- Joins a flat sensor fork to the back of an upright bracket, level and square, so that two optical heads on the fork's tips look straight up at passing plates.
- Datum: the line where the bracket's rear face meets the fork's underside, at the fork's middle. y runs back, z up.
- Bracket: 10 mm thick, with two M4 x 20 screws coming through it at x ±9, z -22.
- Fork: 2 mm sheet, reaching back to y 61 and out to x ±61.5 at its tips, under 0.1 kg with its sensors. Four M3 screws come from above at x ±12, y 14 and 31.
- A cable clip on top of the fork shares the joint, with M3 screws at x 0, y 13 and 21. All M3 screws reach no more than 5 mm below the fork.
- Plate holders pass 11 mm above z 0.
- 40 a year, indoors.

Squareness matters more than strength here, as the load is under 1 N. A solid block gives two machined faces at a right angle, which a folded bracket would hold less well.

It measures 34 mm across, 38 mm back and 30 mm high, milled from 6061 and anodised. The length supports the fork past its rear screws, so only 23 mm of it hangs free to the rear. Its arms also reach 44.5 mm out past each side of the block, which puts the tips' far corners 50 mm from it; 2 mm sheet bears that easily at under 1 N. The height puts the M4 screws 22 mm down with 6 mm of metal below them.

The front face has two M4 threads, 12 mm deep; the screws use 10 mm of that. The top has six M3 threads, 7 mm deep, for fork and clip. Their drilled ends stop 8.5 mm down, well above the M4 holes, so the two sets can't meet.

Nothing stands above the top face, which leaves the room over it to the fork and the passing holders.

The model, in FreeCAD:

```python
"""Fork block."""

import FreeCAD as App
import Part
from FreeCAD import Vector

DOWN = (0, 0, -1)
BACK = (0, 1, 0)
METRIC = {2: (0.4, 2.4, 4.5), 2.5: (0.45, 2.9, 5), 3: (0.5, 3.4, 6), 4: (0.7, 4.5, 8), 5: (0.8, 5.5, 10), 6: (1, 6.6, 11)}  # pitch, clearance, counterbore


def grid(xs, ys):
    return [(x, y) for x in xs for y in ys]


FORK_HOLES, FORK_CLIP_HOLES, FORK_BLOCK_HOLES = grid((-12, 12), (14, 31)), grid((0,), (13, 21)), grid((-9, 9), (-22,))


def on(way, level, points):
    """Places on the face at that level, with their z along way."""
    k = [abs(v) for v in way].index(1)
    return [(Vector(*p[:k], level, *p[k:]), Vector(*way)) for p in points]


def holes(shape, d, places, depth):
    return shape.cut([Part.makeCylinder(d / 2, depth, at, way) for at, way in places])


def tapped(shape, size, places, depth):
    """A blind thread, drilled three pitches deeper."""
    shape = holes(shape, size, places, depth)
    return holes(shape, size - METRIC[size][0], places, depth + 3 * METRIC[size][0])


part = Part.makeBox(34, 38, 30, Vector(-17, 0, -30))
part = tapped(part, 3, on(DOWN, 0, FORK_HOLES + FORK_CLIP_HOLES), 7)
part = tapped(part, 4, on(BACK, 0, FORK_BLOCK_HOLES), 12)

result = part.removeSplitter()
Part.show(result)
```
